- Cushions a lithium pouch cell in the closed bay of a toy quadcopter. One size serves all three places: two under the cell, one upright behind it.
- Cell: 30 × 17 × 7.5 mm. It may swell by a tenth in thickness with age and must never be pinched hard.
- Gap to fill: 1.75 mm, both under and behind the pack.
- Bay floor: two rows of air slots, their inner edges 4.4 mm either side of the centre line, to be left open.
- Rear wall: 9.25 mm high; two 1.2 mm leads pass it 6.9 mm either side of the centre.
- 300,000 a year.

A rattling cell and a squeezed one are both bad, so the gap gets soft self-adhesive foam, cut on a steel-rule die.

At 2.5 mm thick it is pressed to 1.75 when the bay closes, 70% of its free height, and holds the cell without play. If the cell swells by 0.75 mm the foam goes down to 1 mm and still yields.

The outline comes from the two tightest places. On the floor, 6 mm of width leaves 1.4 mm to the air slots on each side. On the rear wall, the 11 mm length lies between the leads, whose inner sides are 12.6 mm apart, and the 6 mm fits the wall's height. One cutting die then makes all three.

CAD program (CadQuery, mm):

```python
"""Battery pad."""

import cadquery as cq

PAD_ROUND = 0.5
CUSHION_L, CUSHION_W, CUSHION_T = 11, 6, 2.5  # two foam pads under the cell hold it to the hull and yield if it swells by a tenth; a third takes a knock at its end

result = (
    cq.Workplane("XY")
    .box(CUSHION_L, CUSHION_W, CUSHION_T, centered=(True, True, False))
    .edges("|Z")
    .fillet(PAD_ROUND)
)
```
